Between the comb of a harmonica and its sliding valve lies a fixed plate on which the slide runs. Datum: the plate's centre.

- The comb's front, 139 × 13.5 mm with the reed plates on its faces, has two rows of chambers 8 mm wide, 9.5 mm apart from x = −52.25 to 52.25. They span 0.75 to 5.75 mm either side of the centreline.
- The slide has 4 mm square windows in rows at y = ±3.1 and moves 4.75 mm along x. A shut window needs at least 0.4 mm of overlap.
- A guide channel stands on the long edges under 25 N at each end. Its four tabs, 4.4 mm long and 0.5 mm thick, are flush with those edges at x = ±61.25 and reach 0.55 mm below the running face.
- Ø3.5 tubes pass at x = ±61.25, y = 0.
- A 0.9 mm spring leg passes at y = 4.7, sweeping x = −63.3 to −58.6.
- Condensed breath is constant. 5,000 a year.

The plate has to be flat, resist breath and carry the guide without bending, and its long edges lie on the fronts of the reed plates, right under the guide. I blank it from 0.8 mm nickel silver. The guide's tabs reach 0.55 mm down, so they stay 0.25 mm short of the plate's far face and the guide stands on its walls, not on its tabs.

The windows match the slide's, 4 mm square. With 4.75 mm of travel a shut one is overlapped by 0.75 mm; larger windows would eat into that. Their corners have a 0.6 mm radius, which spares the punch.

Notches 4.8 mm long and 0.55 mm deep locate the tabs. Holes of 3.7 mm pass the tubes, and a slot of 7.5 × 1.3 mm lets the spring's leg swing.

The blanking die rolls one edge over. That side goes toward the comb, so the guide stands on the square edge. The plate is deburred by polishing, as it is too long and thin to tumble.

The model, in FreeCAD:

```python
"""Backing plate. X and Y start at its centre; Z = 0 is the face on the comb, and the slide runs on the opposite face."""

from math import cos, radians, tan
import FreeCAD as App
import Part
from FreeCAD import Vector

LENGTH, DEPTH, COMB_T = 139, 29, 11.5
PLATE_T, PLATE_R = 1, 0.5
WIDTH = COMB_T + 2 * PLATE_T
HOLES, PITCH = 12, 9.5
HOLE_X = [((HOLES - 1) / 2 - i) * PITCH for i in range(HOLES)]  # hole 1 first
TRAVEL = PITCH / 2
BACKING_T = 0.8
SLIDE_T = 0.6
NOTCH_L, NOTCH_H = 4.8, 0.55  # in the backing plate
SLIDE_Z = DEPTH + BACKING_T
WINDOW, WINDOW_R, WINDOW_Y = 4, 0.6, 3.1
SCREW_X = 61.25
BUMPER_HOLE = 3.7
COIL_R = 2.3
LEG_LEAN = 9.5
POST = (-57, 6.3)
LEG_Y = 4.7
LEG_SLOT_W = 1.3
LEG_SLOT_L = 7.5
LEG_X = POST[0] - COIL_R / cos(radians(LEG_LEAN)) - (SLIDE_Z + SLIDE_T / 2 - POST[1]) * tan(radians(LEG_LEAN))
LEG_SLOT = (LEG_X + TRAVEL / 2, LEG_Y)


def windows(stagger=0):
    """Upper row toward -Y, lower row toward +Y."""
    return [(x, -WINDOW_Y) for x in HOLE_X] + [(x - stagger, WINDOW_Y) for x in HOLE_X]


def block(length, width, x=0, y=0):
    """Box as thick as the plate, centred on (x, y)."""
    return Part.makeBox(length, width, BACKING_T, Vector(x - length / 2, y - width / 2, 0))


def round_corners(box, radius):
    """Fillet the upright edges of a box."""
    upright = [e for e in box.Edges if abs(e.Vertexes[0].Z - e.Vertexes[1].Z) > 1e-6]
    return box.makeFillet(radius, upright)


def slot(length, width, x, y):
    """Slot along X, centred on (x, y); length is overall."""
    r = width / 2
    h = length / 2 - r
    a, b = Vector(x - h, y - r, 0), Vector(x + h, y - r, 0)
    c, d = Vector(x + h, y + r, 0), Vector(x - h, y + r, 0)
    outline = Part.Wire([
        Part.LineSegment(a, b).toShape(),
        Part.Arc(b, Vector(x + h + r, y, 0), c).toShape(),
        Part.LineSegment(c, d).toShape(),
        Part.Arc(d, Vector(x - h - r, y, 0), a).toShape(),
    ])
    return Part.Face(outline).extrude(Vector(0, 0, BACKING_T))


window_cutters = [round_corners(block(WINDOW, WINDOW, x, y), WINDOW_R) for x, y in windows()]

# notches for the guide's tabs
notches = [
    block(NOTCH_L, 2 * NOTCH_H, x, y)
    for x in (-SCREW_X, SCREW_X)
    for y in (-WIDTH / 2, WIDTH / 2)
]

bumper_holes = [
    Part.makeCylinder(BUMPER_HOLE / 2, BACKING_T, Vector(x, 0, 0))
    for x in (-SCREW_X, SCREW_X)
]

leg_slot = slot(LEG_SLOT_L, LEG_SLOT_W, *LEG_SLOT)

plate = round_corners(block(LENGTH, WIDTH), PLATE_R)
plate = plate.cut(notches + window_cutters + bumper_holes + [leg_slot])

result = plate
Part.show(result)
```
